What people see and touch of the camera head is its cylindrical skin, silver to match our range. Datum: the tilt axis, which crosses the cylinder's axis at right angles; the lens looks forward.

The skin reaches from 49 mm behind the datum to 40 mm in front. Inside, a frame carries it on crush ribs that stand at radius 31.03, from 22.5 to 25.5 mm in front and from 31.5 to 34.5 mm behind. An end piece closes each end: spigot of radius 30.8, shoulder of radius 32.4, and four hooks whose barbs reach radius 31.45 and catch 12.5 mm in from the end. On one side a collar of radius 15.5 passes through, centred on the tilt axis, and keeps the skin from turning. The arm's face on that side is 34 mm from the cylinder's axis.

A hand may press with 100 N on top. 100,000 a year.

A moulded tube 89 mm long would need draft, about 1.6 mm on the radius at 1°, and the head would look tapered. Extruded aluminium 6063-T6 stays straight and takes a silver anodised finish without paint.

The outside is 65 mm and the bore 62 mm, a wall of 1.5 mm. That leaves 1.5 mm to the arm. The crush ribs are only 0.03 mm tight, closer than an extruded bore can be relied on, so the tube is bored to size.

A groove 2 mm wide and 0.55 mm deep starts 12.5 mm from each end and takes the barbs; 0.95 mm of wall remains under it. Both grooves end exactly where the frame's ribs begin, so the ribs bear on their full width.

The side hole is 31.3 mm across, 0.15 mm clear of the collar all round. The end edges are chamfered by 0.3 mm for the hand and for the hooks' entry. The tube is sawn, turned from both ends, milled and then anodised.

The part in CadQuery (millimetres):

```python
"""Sleeve."""

import cadquery as cq

HEAD_R, BORE_R, SLEEVE_BACK, SLEEVE_FRONT, EDGE = 32.5, 31, -49, 40, 0.3
HOOK_L = 12.5
BARB = 0.55
GROOVE_W = 2
COLLAR_HOLE = 31.3


sleeve = (
    cq.Workplane("YZ")
    .workplane(offset=SLEEVE_BACK)
    .circle(HEAD_R)
    .circle(BORE_R)
    .extrude(SLEEVE_FRONT - SLEEVE_BACK)
    .edges("%CIRCLE")
    .chamfer(EDGE)
)
for x in (SLEEVE_BACK + HOOK_L, SLEEVE_FRONT - HOOK_L - GROOVE_W):
    groove = cq.Workplane("YZ").workplane(offset=x).circle(BORE_R + BARB).extrude(GROOVE_W)
    sleeve = sleeve.cut(groove)  # for the hooks
sleeve = sleeve.cut(cq.Workplane("XZ").circle(COLLAR_HOLE / 2).extrude(-2 * HEAD_R))

result = sleeve
```
